A motor must always stop at the same angle. A cylinder pushes a lever, whose roller turns a cam on the shaft. This part carries cylinder, lever and sensor on the motor's back. Positions are from the shaft's axis, heights from its rear face.

- Motor's end: 130 across, M5 countersunk screws on a 120 circle at 45°. The shaft is 23.
- Lever pivot, M6 thread: (47.5, -55). The lever is 16 wide, points up to (47.5, 35) and, with its screws, comes within 0.6 of the face.
- Cylinder's block, 16 x 60: M5 screws at (76, 21) and (76, 49). It pushes with 165 N, 16 above the face. The cylinder itself, 47 square and standing on a corner, starts at x = 84 and reaches 15 below the face, so the plate must stop there.
- Spring anchor, M4: (93.5, -30). Sensor posts, M3: (-75, ±14).
- Cable bundles run along the edges, to be tied near (84, -66), (-42, -66) and (30, 66).
- 150 a year, dry.

The cylinder's push and the pivot's reaction both land on this plate, so it has to keep pivot and cylinder in place and offer good threads. Stainless 304, 6 mm thick, is cut by laser, then countersunk and tapped. Six millimetres give the M5 screws seven full threads and the M6 pivot six, so no nuts are needed.

The cylinder's 165 N acts 16 above the face, so 19 from the middle of the plate's thickness: 3.1 N m. Over the block's 60 mm width that bends the plate with about 9 MPa.

The lever sweeps close over two of the mounting screws with only 0.6 mm to spare. All four are therefore sunk flush, in 11.4 countersinks.

A 40 mm hole clears the shaft. The outline reaches out only to the points that carry something: left to the sensor's posts, right to the spring's anchor. Beside the cylinder, which hangs past the plate, it stops at x = 84. Three 7 mm holes lie 10 inside the top and bottom edges, so a cable tie can go through the hole and round the edge. The motor's end covers the one at (30, 56) but for a crescent 2 wide, so its tie has to be a slim one, 2.5 wide and 1.1 thick.

CAD program (OpenSCAD, mm):

```openscad
// Positioner plate. z = 0 is its rear face, which carries the lever. z runs from there
// toward the motor, against the brief's heights; seen from behind, x points left.

$fn = 96;
eps = 0.01;

SIDES = [-1, 1];
CLEAR_5 = 5.5;

function polar(radius, angle) = radius * [cos(angle), sin(angle)];
function circle_of(count, diameter, start = 0) =
    [for (k = [0 : count - 1]) polar(diameter / 2, start + 360 * k / count)];

BELL_SCREWS = circle_of(4, 120, 45);
PLATE_T = 6;
PLATE_END = 100;
PLATE_SINK_D = 11.4;
LEVER_AT = [47.5, -55];
LEVER_ARMS = [55, 90];
SPRING_ARM = 25;
SPRING_LONG = 42;
POST_D = 4;
PISTON_Y = LEVER_AT[1] + LEVER_ARMS[1];
CYLINDER_X = 84;
CYLINDER_BLOCK = [16, 60, 32];
SENSOR_AT = [-61.5, 0];
SENSOR_HOLES = [[-13.5, -14], [-13.5, 14]];
PLATE_TIES = [[84, -56], [-42, -56], [30, 56]];
PLATE_HALF = 66;

SPRING_FROM = LEVER_AT + [0, SPRING_ARM];
SPRING_TO = SPRING_FROM + [SPRING_LONG + POST_D, 0];
BLOCK_SCREWS = [for (s = SIDES) [CYLINDER_X - CYLINDER_BLOCK[0] / 2, PISTON_Y + s * 14]];
SENSOR_POSTS = [for (p = SENSOR_HOLES) SENSOR_AT + p];

function xy(c) = [c[0], c[1]];
function unit(v) = v / norm(v);

// Points of the arc of radius r that rounds corner c between its neighbours.
function rounded(before, c, after, r, steps = 24) =
    let (
        u = unit(before - c),
        v = unit(after - c),
        half = acos(u * v) / 2,
        centre = c + unit(u + v) * r / sin(half),
        from = c + u * r / tan(half) - centre,
        start = atan2(from[1], from[0]),
        turn = sign(u[1] * v[0] - u[0] * v[1]) * (180 - 2 * half)
    )
    [for (i = [0 : steps]) centre + polar(r, start + turn * i / steps)];

// A polygon through corners [x, y, radius].
module outline(corners) {
    n = len(corners);
    polygon([
        for (i = [0 : n - 1])
            each rounded(xy(corners[(i + n - 1) % n]), xy(corners[i]),
                         xy(corners[(i + 1) % n]), corners[i][2])
    ]);
}

module holes(places, d, depth) {
    for (p = places)
        translate([p[0], p[1], -eps])
            cylinder(d = d, h = depth + 2 * eps);
}

module sink(places, d, angle = 90) {
    slope = tan(angle / 2);
    for (p = places)
        translate([p[0], p[1], -eps])
            cylinder(r1 = d / 2 + eps * slope, r2 = 0, h = d / 2 / slope + eps);
}

difference() {
    linear_extrude(PLATE_T)
        outline([
            [-84, -24, 6],
            [-50, -PLATE_HALF, 10],
            [PLATE_END, -PLATE_HALF, 10],
            [PLATE_END, -20, 10],
            [CYLINDER_X, 0, 10],
            [CYLINDER_X, PLATE_HALF, 4],
            [-50, PLATE_HALF, 10],
            [-84, 24, 6]
        ]);
    holes([[0, 0]], 40, PLATE_T);
    holes(BELL_SCREWS, CLEAR_5, PLATE_T);
    sink(BELL_SCREWS, PLATE_SINK_D);
    holes([LEVER_AT], 6, PLATE_T);
    holes(BLOCK_SCREWS, 5, PLATE_T);
    holes([SPRING_TO], 4, PLATE_T);
    holes(SENSOR_POSTS, 3, PLATE_T);
    holes(PLATE_TIES, 7, PLATE_T);
}
```
